Under a mower's deck a V-belt runs from the engine's pulley to the generator's, just above the blade. Keep cut grass off it. y runs rearward, heights are from the ground.

- Deck underside: 203. Four tapped M5 holes above it, at x ±74, y 296 and 440; screws 10 long. The threads are in a 6 mm plate on top of the 4 mm deck, whose own holes below them are 9 mm.
- Engine pulley: 106.6 across, centred at x 0, y 340. A 40 mm hub goes down from it to the blade.
- Generator pulley: 86.6 across, at y 543. It slides 25 forward and 15 back to free and tension the belt. The screw under it reaches down to 164.
- Blade: its wings pass at 129.

The blade throws wet grass and grit upward at speed. A dealer takes the guard off from below for each belt change, with the blade and its hub already removed. One per mower, 500 a year.

The belt needs a cover from below and from the sides, and the deck is already its roof. So I make a tray from 1.5 mm S235, laser cut and bent, with its floor at 156: 27 above the blade's wings and 6 under the generator's screw.

It is 120 wide and runs from y 276 to 612. That leaves 5 mm beside the engine pulley and about 9 at each end, the rear one with the generator slid fully back.

The hub passes through a 46 mm hole, 3 mm clear all round, as small as I dare, because grass enters there.

Four tabs, turned outward from the side walls, lie flat against the deck on the given holes. But the deck's holes are 9 mm and an M5 head is only 8 across flats, so a screw tightened straight on the 1.5 mm tab would dish it into the hole and lose its grip. So each screw gets a large washer, 15 x 1.2, under its head, which reaches 3 mm past the hole's edge all round. Behind it a screw 10 long would have only 3.3 mm of thread in the plate, so I take them 12 long: that gives 5.3 mm, and they still end 0.7 below the plate's top. The other edges stop 1.5 to 3 mm below the deck, so the tabs alone seat and the tray can't rock. The corners stay open, which saves welding and lets water out. Four short screws free it for a belt change. It is powder coated.

The model, in CadQuery:

```python
"""Belt guard. A tray under the deck that keeps grass off the belt."""

import math
import cadquery as cq

CLEAR = {3: 3.4, 4: 4.5, 5: 5.5, 6: 6.6, 8: 9, 10: 11, 16: 17}  # clearance holes by thread
DECK_T = 4
DECK_TOP = 207
ENGINE_Y = 340
BLADE_HUB_D = 40
GUARD_T, GUARD_HALF, GUARD_BOTTOM, GUARD_Y, GUARD_BOLT_X, GUARD_BOLT_Y = 1.5, 60, 156, (276, 612), 74, (296, 440)
DIAGONAL = math.sqrt(0.5)


def wall(plane, edge, length):
    """The profile of a bend up from the floor's edge and the upright flat after it."""
    z = GUARD_BOTTOM + 2 * t  # centre of the bend
    return (
        plane.moveTo(edge, GUARD_BOTTOM)
        .threePointArc((edge + 2 * t * DIAGONAL, z - 2 * t * DIAGONAL), (edge + 2 * t, z))
        .line(0, length)
        .line(-t, 0)
        .line(0, -length)
        .threePointArc((edge + t * DIAGONAL, z - t * DIAGONAL), (edge, GUARD_BOTTOM + t))
        .close()
    )


def tab(y):
    """A bolt tab, bent outwards from the top of the right wall."""
    x, z, length = GUARD_HALF + t, top - 2 * t, 22
    return (
        cq.Workplane("XZ", origin=(0, y + 14, 0))
        .moveTo(x - t, z)
        .threePointArc((x - t * DIAGONAL, z + t * DIAGONAL), (x, z + t))
        .line(length, 0)
        .line(0, t)
        .line(-length, 0)
        .threePointArc((x - 2 * t * DIAGONAL, z + 2 * t * DIAGONAL), (x - 2 * t, z))
        .close()
        .extrude(28)
        .edges("|Z").edges(">X").fillet(4)
        .faces(">Z").workplane(origin=(GUARD_BOLT_X, y, top))
        .hole(CLEAR[5])
    )


t, top = GUARD_T, DECK_TOP - DECK_T
half, front, rear, rise = GUARD_HALF - 2 * t, GUARD_Y[0] + 2 * t, GUARD_Y[1] - 2 * t, top - GUARD_BOTTOM - 4 * t
middle = (front + rear) / 2

guard = (
    cq.Workplane("XY", origin=(0, 0, GUARD_BOTTOM))
    .center(0, middle)
    .rect(2 * half, rear - front)
    .center(0, ENGINE_Y - middle)
    .circle((BLADE_HUB_D + 6) / 2)
    .extrude(t)
)

end = wall(cq.Workplane("YZ", origin=(-half + t, 0, 0)), rear, rise + t).extrude(2 * (half - t))
guard = guard.union(end).union(end.mirror("XZ", (0, middle, 0)))

side = wall(cq.Workplane("XZ", origin=(0, rear - t, 0)), half, rise).extrude(rear - front - 2 * t)
for y in GUARD_BOLT_Y:  # M5 x 12, each with a 15 x 1.2 washer, as the deck's holes are wider than the heads
    side = side.union(tab(y))
guard = guard.union(side).union(side.mirror("YZ"))

result = guard
```
